- Passive side bar of a small robot arm's forearm; it steadies the gripper, and another bar is driven.
- Datum: elbow axis.
- Elbow: an M3 screw passes through this bar and is fixed in the upper arm. Here the bar turns between two flat faces 3.2 mm apart.
- Wrist: parallel axis, 81 mm away. An M3 screw with a 6 mm washer passes through from outside and is fixed in the gripper.
- Both screws must turn freely in the bar.
- Loads: half of a 47 g gripper with its payload, and about 2 N along the bar from a levelling rod.
- Used indoors; pupils may overtighten.
- 2,000 pieces a year.

With loads of a few newtons, the gap at the elbow settles the thickness: 3 mm sheet leaves 0.1 mm on each face. I use laser-cut acrylic with no bushes, as the bar turns slowly and seldom.

Both holes are 3.2 mm, so the M3 screws are the pins and turn in them. Their spacing of 81 mm is set by the driven bar on the other side.

The strip is 8 mm wide, which leaves 2.4 mm beside the wrist hole and covers the 6 mm washer. At the elbow the end widens to a round boss of 6.4 mm radius, with 4.8 mm of sheet round the hole.

The part in CadQuery (millimetres):

```python
"""Right forearm."""

import cadquery as cq

T = 3  # acrylic sheet
CLEAR = 3.2  # an M3 screw passes, or is the pin
LINK = 81  # from elbow axis to wrist axis
ROD_W = 8
BOSS_R = 6.4


def bar(start, end, width):
    """A round-ended bar along x."""
    return (
        cq.Workplane("XY")
        .center((start + end) / 2, 0)
        .slot2D(end - start + width, width)
        .extrude(T)
    )


result = (
    bar(0, LINK, ROD_W)
    .union(cq.Workplane("XY").circle(BOSS_R).extrude(T))
    .cut(
        cq.Workplane("XY")
        .pushPoints([(0, 0), (LINK, 0)])
        .circle(CLEAR / 2)
        .extrude(T)
    )
)
```
